This part turns a gearmotor's rotation into the stroke of a rod that swings the cutting arms of a noodle machine, at up to 150 rev/min and 15 N m; 500 are needed a year, for a dry space inside the base. Axial places count from the inner face of a 6005 bearing (25 × 47 × 12 mm) that supports the part: the bearing and its housing end at 12 mm, the motor's 15 mm shaft with a 5 × 5 × 25 mm key reaches 29 mm, and the rod's spacer seats at 30 mm on an M10 pin 30 mm off the axis. The rod pushes and pulls with about 600 N at 41 mm, and a fixed sensor facing outward from 11.8 mm, at 38 mm radius, must see steel within 2 mm once a turn, 115° clockwise from the pin seen from outside.

Everything here is round about one axis except the keyway and three holes, so I turn it from C45, broach the keyway and zinc plate it with the journal and the bore masked. The journal is turned to j6, a band of 13 µm, and 8 µm of zinc would add 16 µm to its diameter.

A 25 mm journal fills the bearing. Behind it a 31 mm hub stands against the inner ring without touching the outer one, and leaves room for an M5 set screw onto the key. The keyway's corners still leave 2.4 mm of journal wall. At 15 N m the key sees 2,000 N on about 20 × 2 mm, or 50 MPa.

The disc is 90 mm across and 10 mm thick, which gives the M10 pin one diameter of thread and 10 mm of metal to the rim. A tapped M6 hole at 38 mm radius takes a screw whose head, on the disc's inner side, is the sensor's target. It is a socket head 6 mm high on a 0.7 mm washer, so it ends at 13.3 mm, 1.5 mm from the sensor; without the washer the gap would be 2.2 mm, which is too wide.

The part in CadQuery (millimetres):

```python
"""Crank."""

from math import cos, radians, sin
import cadquery as cq

TILT = 25
THROW = 30
CRANK_D, CRANK_T, CRANK_HUB_D, CRANK_HUB_L, CRANK_BORE, CRANK_KEY, CRANK_KEYWAY_TO = 90, 10, 31, 20, 15, 5, 9.8
B6005 = (25, 32, 47, 12)
CRANK_L, CRANK_SCREW_Z = CRANK_HUB_L + CRANK_T, (B6005[3] + CRANK_HUB_L) / 2
FLAG_R = 38
FLAG_TURN = -90 - TILT  # the flag passes its sensor when the arms are at the rear
FLAG_AT = (FLAG_R * cos(radians(FLAG_TURN)), FLAG_R * sin(radians(FLAG_TURN)))

crank = (
    cq.Workplane("XY")
    .circle(B6005[0] / 2)
    .extrude(B6005[3])
    .faces(">Z")
    .workplane()
    .circle(CRANK_HUB_D / 2)
    .extrude(CRANK_HUB_L - B6005[3])
    .faces(">Z")
    .workplane()
    .circle(CRANK_D / 2)
    .extrude(CRANK_T)
    .faces(">Z")
    .workplane()
    .hole(CRANK_BORE)
    .edges("%CIRCLE")
    .filter(lambda e: e.radius() > CRANK_HUB_D or not 1 < e.Center().z < CRANK_L - 1)
    .chamfer(0.5)
)

keyway = cq.Workplane("XY").rect(CRANK_KEYWAY_TO, CRANK_KEY, centered=(False, True)).extrude(CRANK_L)
throw_hole = cq.Workplane("XY").center(THROW, 0).circle(5).extrude(CRANK_L)
flag_hole = cq.Workplane("XY").center(*FLAG_AT).circle(3).extrude(CRANK_L)
crank = crank.cut(keyway).cut(throw_hole).cut(flag_hole)

screw = (
    cq.Workplane(cq.Plane(origin=(0, 0, CRANK_SCREW_Z), xDir=(0, 0, -1), normal=(1, 0, 0)))
    .circle(2.5)
    .extrude(CRANK_HUB_D / 2)
)
crank = crank.cut(screw)  # set screw on the key

result = crank
```
